One of four uprights that join a rescue drone's platform to the rotor head above the passenger, this one also hides the lead of a tablet computer. Measured from its foot, collars of 50.2 mm bore grip it at 0 to 28 and 122 to 150 mm, with an M5 cross bolt running fore and aft at 139; a socket of the same bore grips it from 1,980 mm up to a plate at 2,105, with an M6 cross bolt at 2,070 on a line 45 degrees between forward and inward; and on that line's forward side, at 1,330 mm, the 4 mm lead enters through a bush made for a 14 mm hole. Between collars and socket, a sleeve of 50.3 mm bore, glued on at 845 to 971 mm, carries the waist rails, and a clamp of 50.2 mm bore at 1,234 to 1,252 mm carries the tablet's crossbar. It bears 900 N of compression in a hard landing and a passenger leaning on it with 300 N at mid-height, outdoors; five are needed a year.

The collars and the socket set the outside at 50 mm, and the plate sets the length at 2,105 mm. What remains is the wall. I take drawn 6061-T6 tube of 50 by 2 mm, sawn in one length so that no joint falls beside the passenger.

Between collars and socket the post spans 1,830 mm; the waist rails tie it to its neighbours, but I don't count on their help. The rotor head stands on the posts alone and can sway, so leaning bends the post most at its foot. If this post had to keep the head from swaying by itself, that would be 300 N × 1.83 m × 3 / 8 = 206 N m, or 59 MPa on 3,480 mm³. The landing adds 3 MPa. Together that is about a quarter of the 240 MPa at which 6061-T6 yields, so strength doesn't ask for a thicker wall.

The cross holes are 5.2 and 6.2 mm, close on their bolts, and lie inside the grips. The 14 mm hole goes through one wall only, far above the foot, where bending peaks. All holes are drilled in a jig, and the tube is anodised black.

CAD program (FreeCAD, mm):

```python
"""Cable post."""

import math

import FreeCAD as App
import Part
from FreeCAD import Vector

ARM_Z = 2095
LOWER_DECK_Z, LOWER_DECK_T, UPPER_DECK_T = 53, 2, 4
STANDOFF_LENGTH = 88
GAP_Z = LOWER_DECK_Z + LOWER_DECK_T
UPPER_DECK_Z = GAP_Z + STANDOFF_LENGTH
DECK_TOP = UPPER_DECK_Z + UPPER_DECK_T
COLLAR_H = 28
COLLAR_PIN_Z = 17
POST_D = 50
POST_WALL = 2
POST_FOOT = LOWER_DECK_Z - COLLAR_H
PLUG_HOLE_D = 14
POST_CABLE_Z = 1355
PLATE_GAP = 70
UPPER_PLATE_Z = ARM_Z + PLATE_GAP / 2
SOCKET_BOLT_BEARING = 135
CLEARANCE = 1  # each bore starts this far outside the post


def polar(radius, bearing):
    return radius * math.cos(math.radians(bearing)), radius * math.sin(math.radians(bearing))


def bore(at, along, d, depth):  # a hole that is drilled in a jig
    return Part.makeCylinder(d / 2, depth, at, along)


def drill(shape, bores):
    """Drilled and tapped holes in the open part."""
    return shape.cut(bores)


def radial(bearing, outside, z, d, depth):
    at = Vector(*polar(outside / 2 + CLEARANCE, bearing), z)
    return bore(at, Vector(*polar(-1, bearing), 0), d, depth + CLEARANCE)


def cross_hole(z, outside, d, bearing=0):
    return radial(bearing, outside, z, d, outside + 2)


POST_LENGTH, COLLAR_BOLT_Z = UPPER_PLATE_Z - POST_FOOT, DECK_TOP + COLLAR_PIN_Z  # a post runs through in one length
POST_BORES = [cross_hole(COLLAR_BOLT_Z - POST_FOOT, POST_D, 5.2), cross_hole(ARM_Z - POST_FOOT, POST_D, 6.2, SOCKET_BOLT_BEARING)]
CABLE_POST_BORES = [*POST_BORES, radial(SOCKET_BOLT_BEARING, POST_D, POST_CABLE_Z - POST_FOOT, PLUG_HOLE_D, 10)]
outside = POST_D
wall = POST_WALL
length = POST_LENGTH
bores = CABLE_POST_BORES

part = Part.makeCylinder(outside / 2, length).cut(Part.makeCylinder(outside / 2 - wall, length))
part = drill(part, bores)

result = part
Part.show(result)
```
